Needed: the propeller of a pool robot's pump, 4,000 a year. It lifts at least 250 L/min of filtered water through a duct of 60 mm bore, and the jet also presses the robot to the wall.

The motor stands below, shaft up, and turns anticlockwise seen from above at 2,900 rpm, with 0.3 N m rated and 0.5 N m at most. The water must go up.

The shaft is 8 mm with two flats, 6 mm apart. Put z = 0 at 1.5 mm below the start of the flats. The shaft ends at z = 19.85, where an M4 screw with a 12 mm washer closes it. The screw must clamp on steel, not on the propeller.

Fixed neighbours: a seal housing up to z = -5.5 and guide vanes from z = 25.5. Hair and fine sand get through now and then. The mechanic changes it from above with a screwdriver.

250 L/min through a 60 mm duct at little pressure is work for an axial propeller. At 57 mm across it leaves 1.5 mm at the tips. A pitch of 62 mm advances 3.0 m/s at 2,900 rpm; over 2,400 mm² between hub and tips that is 430 L/min, so it may slip by 40% and still deliver.

Three left-handed blades throw the water up when turning anticlockwise. Each sweeps 95°, so together they cover 285° and never overlap. The mould can therefore open straight along the axis, with a parting that climbs each blade and drops to the next. PP-GF30 is stiff and does not swell in water.

The 14 mm hub is 19.7 mm long, 0.15 mm short of the shaft's end, so the washer seats on steel. The flatted bore fits closely over 14.7 mm and bears 0.5 N m at about 7 MPa. Its foot is widened to slip over the round part of the shaft.

The model, in CadQuery:

```python
"""Propeller. Three left-handed blades: turning anticlockwise they throw the water up, and its swirl tightens the guide vanes above, which lock by an anticlockwise twist"""

import math
import cadquery as cq

DRAFT = 1
RIB_DRAFT = 0.6
PROPELLER_D = 57
PROPELLER_HUB_D = 14
PROPELLER_HUB = 19.7
BLADES, BLADE_SWEEP, BLADE_PITCH, BLADE_T = 3, 95, 62, 2.6
PUMP_SHAFT_D = 8
PUMP_FLATS = 6
HUB_FIT = 0.04


def flatted(d, across):
    """The section of a shaft with two flats."""
    return cq.Sketch().circle(d / 2).rect(across, 2 * d, mode="i")


def radial_section(radii, heights, angle):
    """An upright rectangle from one radius and height to another, turned clockwise by the angle."""
    x, y = math.cos(math.radians(angle)), -math.sin(math.radians(angle))
    corners = [(radii[0], heights[0]), (radii[1], heights[0]), (radii[1], heights[1]), (radii[0], heights[1])]
    return cq.Wire.makePolygon([cq.Vector(r * x, r * y, z) for r, z in corners], close=True)


def around(body):
    """The body repeated for each blade."""
    result = body
    for k in range(1, BLADES):
        result = result.union(body.rotate((0, 0, 0), (0, 0, 1), k * 360 / BLADES))
    return result


def helicoid(radii, heights, angles):
    """Radial sections from one radius and height to another, carried along the blades' screw through the angles."""
    sections = []
    for k in range(7):
        angle = angles[0] + (angles[1] - angles[0]) * k / 6
        lift = BLADE_PITCH * angle / 360
        sections.append(radial_section(radii, (heights[0] + lift, heights[1] + lift), angle))
    return cq.Workplane(obj=cq.Solid.makeLoft(sections))


def under_blades():
    """All that lies under the blades' middle faces, and under a ramp from each blade's top down to the next one's foot."""
    low, rise, step, radii = 0.3 + BLADE_T / 2, BLADE_PITCH * BLADE_SWEEP / 360, 360 / BLADES, (PUMP_FLATS / 2 + 2, PROPELLER_D / 2 + 5)
    climb = [(BLADE_SWEEP * k / 6, low + rise * k / 6) for k in range(7)]
    ramp = [(BLADE_SWEEP + (step - BLADE_SWEEP) * k / 2, low + rise * (1 - k / 2)) for k in range(3)]
    under_climb, under_ramp = [
        cq.Workplane(obj=cq.Solid.makeLoft([radial_section(radii, (-5, height), angle) for angle, height in run]))
        for run in (climb, ramp)
    ]
    return around(under_climb.union(under_ramp))


blades = around(helicoid((PROPELLER_HUB_D / 2 - 1.5, PROPELLER_D / 2 + 1), (0.3, 0.3 + BLADE_T), (0, BLADE_SWEEP)))
blades = blades.intersect(cq.Workplane("XY").circle(PROPELLER_D / 2).extrude(PROPELLER_HUB))
hub = cq.Workplane("XY").circle(PROPELLER_HUB_D / 2).extrude(PROPELLER_HUB, taper=RIB_DRAFT)

# under the blades the hub is drafted the other way
lower_hub = under_blades().intersect(
    cq.Workplane(obj=cq.Solid.makeCone(PROPELLER_HUB_D / 2 + 0.1, PROPELLER_HUB_D / 2 + 0.3, PROPELLER_HUB))
)

bore = cq.Workplane("XY").placeSketch(flatted(PUMP_SHAFT_D + HUB_FIT, PUMP_FLATS + HUB_FIT)).extrude(PROPELLER_HUB)
recess = (
    cq.Workplane("XY", origin=(0, 0, PROPELLER_HUB))
    .placeSketch(flatted(PUMP_SHAFT_D + 0.2, PUMP_FLATS + 0.2))
    .extrude(-3.5, taper=DRAFT)
)
lead_in = cq.Workplane(obj=cq.Solid.makeCone(PUMP_SHAFT_D / 2 + 0.8, PUMP_SHAFT_D / 2 + 0.2, 1.5))

result = blades.union(hub).union(lower_hub).cut(bore).cut(recess).cut(lead_in)
```
